- Grips nine cables where they leave a machine's base, so that a tug outside never reaches the moving part.
- Two liners face each other in a clamp pocket of 65.2 × 10.2 mm, 12.6 mm high when the clamp is screwed down. The pocket has openings front and back, with a retaining lip.
- Cables lie side by side at 7 mm pitch, centred in the pocket, in the order 5, 5, 3, 5, 5, 3, 5, 5, 3 mm diameter.
- Each must resist a 30 N pull, with no metal touching its jacket.
- 15 to 30 °C, dry, for many years without hardening.
- 120 a year.

Nine round cables of two sizes need a soft part that follows each jacket. EPDM of 60 Shore A ages well and can be cut from 10 mm sheet without a mould.

The liner is a comb, 65 × 7 × 10 mm, with nine half-round grooves of the cables' own sizes along one edge. Between 5 mm grooves 2 mm of rubber remains, and 4.5 mm behind them.

Two combs measure 14 mm and the pocket 12.6 mm, so closing it squeezes them by a tenth. I estimate 0.5 MPa on the jackets, which should hold about 70 N on a 5 mm cable and 40 N on a 3 mm one. A pull test must confirm that.

The grooves run straight through the sheet, so the same piece turned over serves as the upper half, with its sizes still in the right order.

CAD program (build123d, mm):

```python
"""Clamp liner."""

from build123d import *

LEAD_D, SENSOR_LEAD_D, LEAD_PITCH = 5, 3, 7
LINER_L = 65
LINER_H = 7
LINER_T = 10
LEADS = (LEAD_D, LEAD_D, SENSOR_LEAD_D)  # diameters of three neighbouring cables; the comb repeats them three times
LINER_GROOVES = [((k - 4) * LEAD_PITCH, d) for k, d in enumerate(3 * LEADS)]


def liner_outline():
    with BuildSketch() as plan:
        Rectangle(LINER_L, LINER_H, align=(Align.CENTER, Align.MAX))
        for x, d in LINER_GROOVES:
            with Locations((x, 0)):
                Circle(d / 2, mode=Mode.SUBTRACT)
    return plan.sketch


with BuildPart() as liner:
    extrude(liner_outline(), LINER_T)

result = liner.part
```
